This piece closes a toy robot's base from below and carries its supply. Datum: floor, centre line, drive swivel; mm.

- Base opening: 105.8 wide, 47.4 ahead to 77.4 behind. Bosses end 6.9 up at ±20.7, 37.5 ahead, and ±35, 72.8 behind. Deck: 7.4 up.
- A drive unit 25 across turns at the swivel.
- Two LR14 cells (26.2 × 50) lie crosswise, 30 and 56.6 behind, 17.7 up. The base roofs the front one at 31.3; ahead of 22 behind, this roof slopes down at 54°. Contacts: 12 wide. A reversed cell must not connect.
- Circuit board: 35 up, holes at -15 and 23.5, 67.7 behind.
- Two wheels, 12 across, 3.4 wide, from ±33.1 outward, 61.7 behind, on 2 mm pins.
- Door: 57.9 × 54.7 × 1.5, flush below, M2 screw at 33.8, 43.3 behind, kept by a clip in an ear 8.4 wide that ends at 37.3. Opposite, a tongue 10.6 wide, 4.5 to 6 up, reaches out to -32.1.

The robot weighs up to 800 g on driven tyres 14 apart, and may lean sideways by 1° at most. 100,000 a year.

Everything that hangs on the cells goes on one ABS moulding, so the supply can be wired and tested before it closes the base.

The plate is 1.5 mm thick, lies 3 mm off the floor and has 0.3 mm of play all round. Its screw heads are sunk, and a 27 mm hole clears the drive.

The bay's walls are 1.6 mm thick. Over the rear cell it has its own roof, which carries the board on posts; the front cell uses the base's roof. At each plus end two ribs leave a gap of 12.8 mm: a cell's pip enters it, but a flat end stops short of the contact.

The door's tongue passes through a slot in the bay's wall and lies on the plate. The cove at the wall's foot is left out along the slot's 11.4 mm, since it would leave a ridge 0.17 mm high under the tongue, which has no play there.

Against leaning, two hollow skids stand at ±41, 15 mm ahead of the swivel and 0.5 mm off the floor. They lie 37 mm outside the line from tyre to rear wheel, so they touch at 0.8°. Posts above them bear on the deck.

The rear wheels sit between brackets. Two side pins in the mould form the 1.98 mm holes for their pins.

The model, in build123d:

```python
"""Sole. Closes the base; carries the cell bay, the board, the idlers and the skids.
The origin lies on the floor and the centre line, 12 mm behind the drive swivel; y runs to the rear and z up."""

import math
from build123d import *

taper = 1.0  # draft of walls
pin_taper = 0.6  # draft of ribs, bosses and bores
shut_taper = 3.5  # draft of edges along which the mould's halves shut on each other
cove = 0.8
wall = 1.6
tight = 0.02  # interference of a moulded bore on a wheel's pin
shaft_d = 2.0
clear_d = 2.9
head_well_d = 5.4
small_pilot_d = 1.75
small_boss_d = 4.6
deck_z = 9
shaft_y = -12
base_z, sole_t = 3, 1.5
deck_outline = [(0, -38), (36, -36.5), (47.7, -30), (47.7, -19), (54.5, -17.5), (54.5, 17.5), (47.7, 19), (47.7, 41), (38, 44)]
heel_outline = [(35, 0.8), (41, 7), (41, 67)]
toe_plan = [(8.6, -61), (32.8, -61), (37.7, -36), (37.7, -19), (5.5, -19), (5.5, -34.5)]
cage_r = 12.4
cell_z = 17.7
cell_ys = (18, 44.6)
cell_plus = (-1, 1)
bay_x, bay_front, bay_back, bay_roof, bay_top = 28.5, 4.4, 58.2, 31, 32.3
plus_stop = 23.25
minus_stop = 26.3
bay_shoulder = [(5.6, 20), (13, 30.6)]  # its walls slope away in front, under the slope of the base's roof
bay_wall = 1.6
contact_seat = 30.2
contact_w = 12
idler_x, idler_y, idler_r, idler_w = 33.1, 49.7, 6, 3.4
skids, skid_d, skid_gap = [(41, -27), (-41, -27)], 7, 0.5  # they catch the toy before it leans by one degree
sole_screws = [(s * x, y) for x, y in ((20.7, -49.5), (35, 60.8)) for s in (1, -1)]
sole_seat, sole_play = 5.4, 0.3
door_y, tongue_w = sum(cell_ys) / 2, 10.6
door_screw, door_ear, door_seat, door_boss = (33.8, door_y), 4.2, 4.7, 6  # M2 into a heat-set insert
door_screw_length = 8
door_thread = 3
insert_length = 4
insert_z = door_seat + door_screw_length - door_thread
board_z = 35
board_holes = [(-15, 55.7), (23.5, 55.7)]
board_rests = [(-17, 42.3), (12, 42.3)]


def level(axis, at):
    """The plane across an axis. Its coordinates are (y, z), (x, z) or (x, y)."""
    return {"X": Plane.YZ.offset(at), "Y": Plane.XZ.offset(-at), "Z": Plane.XY.offset(at)}[axis]


def along(axis, way=1):
    return Vector(*(way * (axis == name) for name in "XYZ"))


def tan(angle):
    return math.tan(math.radians(angle))


def flipped(outline):
    return [(-u, v) for u, v in outline]


def mirrored(half):
    return [*half, *((-u, v) for u, v in reversed(half) if u)]


def rect(u0, u1, v0, v1):
    return [(u0, v0), (u1, v0), (u1, v1), (u0, v1)]


def turned(outline, angle, centre=(0, 0)):
    """An outline turned about its origin, which then goes to centre."""
    c, s = math.cos(math.radians(angle)), math.sin(math.radians(angle))
    return [(centre[0] + u * c - v * s, centre[1] + u * s + v * c) for u, v in outline]


def counterclockwise(outline):
    area = sum(a[0] * b[1] - b[0] * a[1] for a, b in zip(outline, [*outline[1:], outline[0]]))
    return list(outline) if area > 0 else list(reversed(outline))


def inset(outline, by):
    """The outline with every side moved inward, corners mitred."""
    points = [Vector(p) for p in counterclockwise(outline)]
    moved = []
    for a, b, c in zip([points[-1], *points], points, [*points[1:], points[0]]):
        m, n = (Vector(0, 0, 1).cross(side.normalized()) for side in (b - a, c - b))
        corner = b + (m + n) * (by / (1 + m.dot(n)))
        moved.append((corner.X, corner.Y))
    return moved


def sketch(axis, at, outline, r=0):
    with BuildSketch(level(axis, at)) as face:
        Polygon(*counterclockwise(outline))
        if r:
            fillet(face.vertices(), r)
    return face.sketch


def pad(axis, outline, start, end, angle=taper, r=0, edge=0, blend=0, mode=Mode.ADD):
    """Extrudes an outline from start to end and drafts it. r rounds its corners; edge chamfers and blend fillets its far end."""
    way = along(axis, math.copysign(1, end - start))
    with BuildPart() as block:
        extrude(sketch(axis, start, outline, r), abs(end - start), dir=way)
        if angle:
            draft([f for f in block.faces() if abs(f.normal_at().dot(way)) < 0.5], Plane(along(axis, start), z_dir=way), angle)
        if edge or blend:
            rim = block.faces().sort_by(Axis((0, 0, 0), way))[-1].edges()
            chamfer(rim, edge) if edge else fillet(rim, blend)
    if mode != Mode.PRIVATE:
        add(block.part, mode=mode)
    return block.part


def pocket(axis, outline, start, end, angle=taper, **more):
    pad(axis, outline, start, end, angle, mode=Mode.SUBTRACT, **more)


def pads(axis, outlines, start, end, angle=taper, mode=Mode.ADD, **more):
    """A pattern of pads or pockets of one height."""
    add([pad(axis, outline, start, end, angle, mode=Mode.PRIVATE, **more) for outline in outlines], mode=mode)


def trim(axis, outline, start=-400, end=400):
    """Keeps what lies inside an outline, seen along the axis."""
    extrude(sketch(axis, start, outline), end - start, dir=along(axis), mode=Mode.INTERSECT)


def lathe(axis, centres, profile, mode=Mode.ADD):
    """Revolves a profile of (radius, place along the axis) about each centre."""
    with BuildPart() as round_body:
        revolve(sketch("Y", 0, [(r, -at if axis == "Y" else at) for r, at in profile]), Axis.Z)
    with Locations(level(axis, 0)), Locations(*centres):
        add(round_body.part, mode=mode)


def post(axis, centres, d, start, end, angle=pin_taper, mode=Mode.ADD):
    """Round posts, d across at start and drafted toward end."""
    lathe(axis, centres, [(0, start), (d / 2, start), (d / 2 - abs(end - start) * tan(angle), end), (0, end)], mode)


def hole(axis, centres, d, start, end, angle=0, lead=0):
    """Cored holes from their mouth at start, with a lead-in chamfer."""
    way = math.copysign(1, end - start)
    mouth = [(d / 2 + lead, start), (d / 2, start + way * lead)] if lead else [(d / 2, start)]
    lathe(axis, centres, [(0, start), *mouth, (d / 2 - abs(end - start) * tan(angle), end), (0, end)], Mode.SUBTRACT)


def pilot_holes(axis, centres, d, start, end):
    hole(axis, centres, d, start, end, pin_taper, 0.25)


def corners(body, inside, least=30, where=lambda edge: True):
    """A body's inside or outside corners: the edges at which its skin turns by more than the least angle."""
    faces, found = {}, []
    for face in body.faces():
        for edge in filter(where, face.edges()):
            faces.setdefault(edge, []).append(face)
    for edge, pair in faces.items():
        a, b = (face.normal_at(edge @ 0.5) for face in (pair[0], pair[-1]))
        if a.get_angle(b) > least and body.is_inside(edge @ 0.5 + (a - b).normalized() * 0.05) == inside:
            found.append(edge)
    return found


def lies_at(axis, *levels):
    """Picks the edges that lie flat at one of these levels."""
    return lambda edge: any(all(abs((edge @ t).dot(along(axis)) - at) < 0.01 for t in (0.1, 0.6)) for at in levels)


def coved(room, mouth, r=cove, least=30):
    """A room whose corners are rounded, except round its mouth: the face that lies farthest that way."""
    with BuildPart() as rounded:
        add(room)
        rim = rounded.faces().group_by(Axis((0, 0, 0), mouth))[-1].edges()
        fillet([edge for edge in corners(rounded.part, False, least) if edge not in rim], r)
    return rounded.part


def pole_marks(y, plus, roof):
    """Plus and minus, sunk in the roof over a cell."""
    bars = [turned(rect(-3.5, 3.5, -0.7, 0.7), angle, (s * 16, y)) for s, angle in ((plus, 0), (plus, 90), (-plus, 90))]
    pads("Z", bars, roof, roof + 0.3, 10, Mode.SUBTRACT)


def cell_bay():
    """The room for the cells, with the slot for the door's tongue. Only a pip reaches the plus leaf between its shoulders, so a reversed cell makes no contact.
    Short ribs at the minus end stop a jolted cell, and let it tilt in and out."""
    top, beside = base_z + sole_t, contact_w / 2 + 0.4
    with BuildPart() as room:
        add(coved(pad("Z", rect(-bay_x, bay_x, bay_front, bay_back), top, bay_roof, 0.55, mode=Mode.PRIVATE), along("Z", -1)))
        pad("Z", rect(-bay_x - bay_wall - 0.4, -bay_x + 1, door_y - tongue_w / 2 - 0.4, door_y + tongue_w / 2 + 0.4), base_z, top + 3.4, shut_taper)
        for y, plus in zip(cell_ys, cell_plus):
            for s, way in ((s, way) for s in (1, -1) for way in (1, -1)):
                end, low = (plus_stop, cell_z - 1) if s == plus else (minus_stop, cell_z + 3)
                rib = pad("Z", rect(s * end, s * (bay_x + 1), y + way * beside, y + way * (beside + 1.9)), bay_roof, top, 0.55, mode=Mode.PRIVATE)
                ramp = [(s * end, bay_top), (s * end, low), (s * (bay_x + 1), low - (bay_x + 1 - end) / tan(35)), (s * (bay_x + 1), bay_top)]
                add(rib & pad("Y", ramp, 0, bay_back, 0, mode=Mode.PRIVATE), mode=Mode.SUBTRACT)
    return room.part


top = base_z + sole_t
bay = rect(-bay_x, bay_x, bay_front, bay_back)
with BuildPart() as sole:
    for outline in (mirrored(deck_outline), mirrored(heel_outline), toe_plan, flipped(toe_plan)):
        pad("Z", inset(outline, wall + sole_play), base_z, top, 3, r=cove)
    with BuildPart(mode=Mode.PRIVATE) as walls:
        pad("Z", inset(bay, -bay_wall), top, bay_top, 0.55)
        trim("X", [(0, 0), (0, 20), *bay_shoulder, (36.9, 30.6), (37.1, 40), (70, 40), (70, 0)])
    add(walls.part)
    fillet(corners(sole.part, True, where=lies_at("Z", top)), cove)
    post("Z", sole_screws, head_well_d + 2.4, top, sole_seat + sole_t)
    post("Z", [door_screw], 7.6, top, insert_z + insert_length + 2.3, 2)
    pad("Z", rect(bay_x + 0.6, door_screw[0], door_y - 3, door_y + 3), top, insert_z + insert_length + 2.3, 2)
    with BuildPart(mode=Mode.PRIVATE) as noses:
        post("Z", skids, skid_d, base_z, skid_gap, 15)
        fillet(noses.edges().group_by(Axis.Z)[0], 2)
    add(noses.part)
    post("Z", skids, skid_d, top, deck_z - wall, taper)  # they bear on the deck
    hole("Z", skids, skid_d - 2.6, deck_z - wall, skid_gap + 1.6, 6)
    pad("Z", rect(bay_x + 1, door_screw[0] + 5, door_y - door_ear - 1.6, door_y + door_ear + 1.6), top, door_boss + 1.4, 3)
    for s in (1, -1):
        for x in (idler_x - 1.9, idler_x + idler_w + 0.3):
            pad("Z", rect(s * x, s * (x + 1.6), idler_y - 3.2, idler_y + 3.2), top, idler_r + 3, pin_taper)
        pocket("Z", rect(s * (idler_x - 0.3), s * (idler_x + idler_w + 0.3), idler_y - 6.5, idler_y + 6.5), base_z, top, 0)
        hole("X", [(idler_y, idler_r)], shaft_d - tight, s * 41, s * (idler_x - 2))
    add(cell_bay(), mode=Mode.SUBTRACT)
    pocket("Z", rect(-bay_x - bay_wall - cove - 0.2, -bay_x - bay_wall - 0.2, door_y - tongue_w / 2 - 0.4, door_y + tongue_w / 2 + 0.4), top + cove, top)  # no cove where the door's tongue lies on the plate
    pad("Z", rect(-8, 10.4, 29, 38), bay_roof, bay_top, 3)  # it shuts the wires off from the bay
    pole_marks(cell_ys[1], cell_plus[1], bay_roof)
    post("Z", board_holes, small_boss_d, bay_top, board_z)
    post("Z", board_holes, small_boss_d - 0.4, bay_roof, bay_roof - 2, 3)
    pilot_holes("Z", board_holes, small_pilot_d, board_z, bay_roof - 0.9)
    post("Z", board_rests, 2.2, bay_top, board_z, 2)
    pocket("Z", inset(bay, -0.7), base_z, top)
    pocket("Z", rect(bay_x, door_screw[0] + 3.7, door_y - door_ear - 0.3, door_y + door_ear + 0.3), base_z, top)
    hole("Z", [door_screw], 7.2, top, door_boss, taper)
    for s in (1, -1):
        for y in cell_ys:
            pocket("Z", rect(s * (bay_x - 4.4), s * (bay_x + 3), y - contact_w / 2 - 0.2, y + contact_w / 2 + 0.2), contact_seat, bay_top + 1, -1)
    hole("Z", [(0, shaft_y)], 2 * cage_r + 2.2, base_z, top)
    hole("Z", sole_screws, head_well_d, base_z, sole_seat, pin_taper)
    hole("Z", sole_screws, clear_d, sole_seat, sole_seat + sole_t)
    hole("Z", [door_screw], 4.5, door_boss, insert_z, taper)  # room for the screw's clip
    hole("Z", [door_screw], 3, insert_z, insert_z + insert_length + 1)

result = sole.part
```
